Staff reset a pool robot's handle by moving its pivot pins along a slot. This lock holds a pin in place and lets go at the press of a finger. Heights are from the pin's axis; "out" is from the robot's middle plane.

- The pin's head is 12 mm across, from 150.4 to 156.8 out. It is held in three places: the middle and 22 mm either way.
- A pin may push along the slot with 100 N.
- The lock slides vertically between guides 64.6 mm apart and between ribs at 150.1 and 154.3 out, behind a slider whose back is at 156.8 out.
- Two springs, 6 mm across and 16 long as fitted, stand at ±17 mm with their tops at −13. They push with 5 N together at rest and 20 N after 8 mm. A shelf at −29 ends the stroke.
- The finger reaches it through the body's shoulder, about 50 to 80 mm above the pin.
- Sun and pool water; 8,000 a year.

Three notches in one window do the holding. Each is 12.8 mm wide for the 12 mm head, and its upright flanks rise 1.5 mm past the pin's centre, so a sideways push can't cam the lock down. Release takes 7.5 mm of the 8 mm stroke. Between notches stands a land 9.2 mm wide and, as the stem's draft thins it downwards, 2.9 mm thick at its root. With 100 N acting 6 mm up, it bends at about 15 MPa, which ASA takes.

The button is a pointed oval, 73 × 34 mm, hollowed to a skin of 2.2 to 2.5 mm, and one piece with the stem. The stem fits the guides with 0.3 mm each side at the top, which its draft widens to 0.8 mm at the feet. Its two legs meet the shelf at full stroke, and small pegs centre the springs. It is injection moulded: the core forms stem and hollow, and a slide forms the window.

CAD program (FreeCAD, mm):

```python
"""Handle lock."""

import math
import FreeCAD as App
import Part
from FreeCAD import Vector

WALL = 2.5
DRAFT = 0.6  # degrees, on bosses and ribs
SHUT_OFF = 4  # degrees, on edges along which a mould's halves shut on each other
RIB_BLEND = 1
SEAM_Y = 151
PIVOT_Z = 173
PIN_HEAD_D = 12
SLIDER_TRAVEL = 22
SLIDER_OVERRUN = 0.6  # past the outer notches, to the stops
BUTTON_SIZE, BUTTON_R, BUTTON_CENTRE, BUTTON_SKIRT_Z = (36.5, 17), 100, (128, 155), (235, 221)
LOCK_X, LOCK_OUT, LOCK_FOOT_Z, LOCK_TRAVEL = 32, (150.4, 154), 160, 8
LOCK_NOTCH, LOCK_FLANK = 12.8, 1.5  # a notch's width, and how far its upright flanks rise past the pin's centre
SPRING_X = 17
SPRING_FITTED = 16
LOCK_MID = sum(LOCK_OUT) / 2


def tan(degrees):
    return math.tan(math.radians(degrees))


def cone(d, z0, z1, at=(0, 0), draft=DRAFT):
    """A round that is d across at z0 and narrows towards z1."""
    h = abs(z1 - z0)
    return Part.makeCone(d / 2, d / 2 - h * tan(draft), h, Vector(at[0], at[1], z0), Vector(0, 0, z1 - z0))


def slab(x0, x1, y0, y1, z0, z1, draft=DRAFT):
    """A block that has its size at z0 and narrows towards z1."""
    inset = abs(z1 - z0) * tan(draft)
    low, high = (0, inset) if z0 < z1 else (inset, 0)
    # a wedge narrows along its y axis, which is then turned upright
    block = Part.makeWedge(x0 + low, min(z0, z1), -y1 + low, -y1 + high, x0 + high,
                           x1 - low, max(z0, z1), -y0 - low, -y0 - high, x1 - high)
    block.rotate(Vector(0, 0, 0), Vector(1, 0, 0), 90)
    return block


def lens(grow, z0, z1, draft):
    """The pointed oval of a lock button, on the -y seam."""
    a, b = BUTTON_SIZE
    r = (a * a + b * b) / (2 * b)
    return cone(2 * (r + grow), z0, z1, (0, -SEAM_Y + r - b), draft).common(cone(2 * (r + grow), z0, z1, (0, -SEAM_Y - r + b), draft))


def button_crown(inset=0):
    out, z = BUTTON_CENTRE
    ball = Part.makeSphere(BUTTON_R - inset)
    ball.Placement = App.Placement(Vector(0, -out, z), App.Rotation(Vector(0, 1, 0), 90))
    return ball


def skirt_relief():
    """What the button's skirt lacks on the body's side."""
    inner, outer = BUTTON_SKIRT_Z
    points = [(-LOCK_OUT[0] - (inner - outer + 1) * tan(SHUT_OFF), outer - 1), (-100, outer - 1), (-100, inner), (-LOCK_OUT[0], inner)]
    outline = Part.makePolygon([Vector(-100, y, z) for y, z in points + points[:1]])
    return Part.Face(outline).extrude(Vector(200, 0, 0))


def lock_stem(half=LOCK_X):
    lean, legs = 50 * tan(0.55), LOCK_FOOT_Z - SPRING_FITTED + LOCK_TRAVEL
    return slab(-half - lean, half + lean, -LOCK_OUT[1] - lean, -LOCK_OUT[0] + lean, 255, legs, draft=0.55)


def make_handle_lock():
    """Drawn upright on the -y flank, with the pin's axis at z = 173 and the robot's middle plane at y = 0. Pressing its button lowers the notches from the pin's head."""
    inner, outer = BUTTON_SKIRT_Z
    r, mid = PIN_HEAD_D / 2, -LOCK_MID

    # the button, hollow on both sides of a web
    lock = lens(0, outer, 260, 1).common(button_crown())
    hollow = lens(-2.2, outer - 1, 260, 1).common(button_crown(WALL)).cut(lock_stem(2 * LOCK_X))
    for side in hollow.Solids:
        lock = lock.cut(side)

    # the hollows' inside corners all reach the underside of the crown
    centre = Vector(0, -BUTTON_CENTRE[0], BUTTON_CENTRE[1])
    corners = [e for e in lock.Edges
               if abs(max((v.Point - centre).Length for v in e.Vertexes) - (BUTTON_R - WALL)) < 0.01]
    lock = lock.makeFillet(RIB_BLEND, corners)
    lock = lock.cut(skirt_relief())

    # the stem, with its legs and the springs' pins
    lock = lock.fuse(lock_stem().common(button_crown(1))).removeSplitter()
    lock = lock.cut(slab(7 - LOCK_X, LOCK_X - 7, mid - 5, mid + 5, 140, LOCK_FOOT_Z))
    for x in (SPRING_X, -SPRING_X):
        lock = lock.fuse(cone(2.4, LOCK_FOOT_Z + 1, LOCK_FOOT_Z - 4, (x, mid)))

    # the slider's window and its three notches
    depth = 6
    back = -(LOCK_OUT[0] - 1) - depth
    width = 2 * (SLIDER_TRAVEL + SLIDER_OVERRUN) + LOCK_NOTCH
    window = Part.makeBox(width, depth, r + LOCK_TRAVEL - LOCK_FLANK + 1, Vector(-width / 2, back, PIVOT_Z + LOCK_FLANK))
    for k in (-1, 0, 1):
        notch = Part.makeBox(LOCK_NOTCH, depth, 2 * r + 3, Vector(k * SLIDER_TRAVEL - LOCK_NOTCH / 2, back, PIVOT_Z - r))
        notch = notch.makeFillet(r - 1, [e for e in notch.Edges if abs(e.Length - depth) < 0.001])
        window = window.fuse(notch)
    return lock.cut(window.removeSplitter()).removeSplitter()


result = make_handle_lock()
Part.show(result)
```
